A small robot arm's elbow turns on a 10 mm shaft in two ball bearings. Between each bearing and the forearm's hub a part is needed that holds the hub in place along the shaft, and so sets the mesh of a bevel gear.

- Datum: the face that the part bears on, which is the hub's side at one end of the shaft and the gear's back at the other. The bearing's inner ring begins 12 mm from it.
- The part slides onto the 10 mm shaft by hand and turns with shaft, hub and inner ring.
- It may touch the bearing's inner ring only, which is 13.8 mm across.
- On the gear's back, the heads of four M3 screws stand round the shaft and leave 13.5 mm across between them. The part must clear them.
- The bevel gear pushes along the shaft with up to 400 N.
- Dry, indoors.
- 20 a year; the same part serves both sides.

The job is a fixed distance under a push of 400 N, so this is a plain sleeve, turned from 6061-T6 bar, parted off and faced to length. Its length of 12 mm is the size that matters, because it sets the gear's mesh.

The bore is 10.05 mm, which slides on the 10 mm shaft with little play. One end has a 0.3 mm lead-in, to start it on the shaft. The outside is 12.8 mm, so the sleeve stays 0.5 mm inside the edge of the inner ring all round and cannot rub on the bearing's still parts. It passes the screw heads on the gear's back with 0.35 mm to spare on each side.

The smallest end face, at the lead-in, runs from 10.65 to 12.8 mm across: 39.6 mm². The push gives 400 / 39.6 = 10 MPa there, far below what the aluminium bears, so steel would only add weight. Both ends are flat, and the sleeve works either way round.

The part in CadQuery (millimetres):

```python
"""Elbow spacer. One on each side of the forearm's hub and wheel. They set the bevels' mesh, and hand its thrust to the bearings."""

import cadquery as cq

ELBOW_BEARING_X, ELBOW_SPACER_D = (-27, 25), 12.8  # the inner faces of the two bearings, from the middle of the arm
BEAM_HALF = 13

part = (
    cq.Workplane("XY")
    .circle(ELBOW_SPACER_D / 2)
    .extrude(ELBOW_BEARING_X[1] - BEAM_HALF)
)

# A fitting bore with a lead-in.
part = part.faces(">Z").workplane().hole(10.05)
part = part.faces(">Z").edges(cq.selectors.RadiusNthSelector(0)).chamfer(0.3)

result = part
```
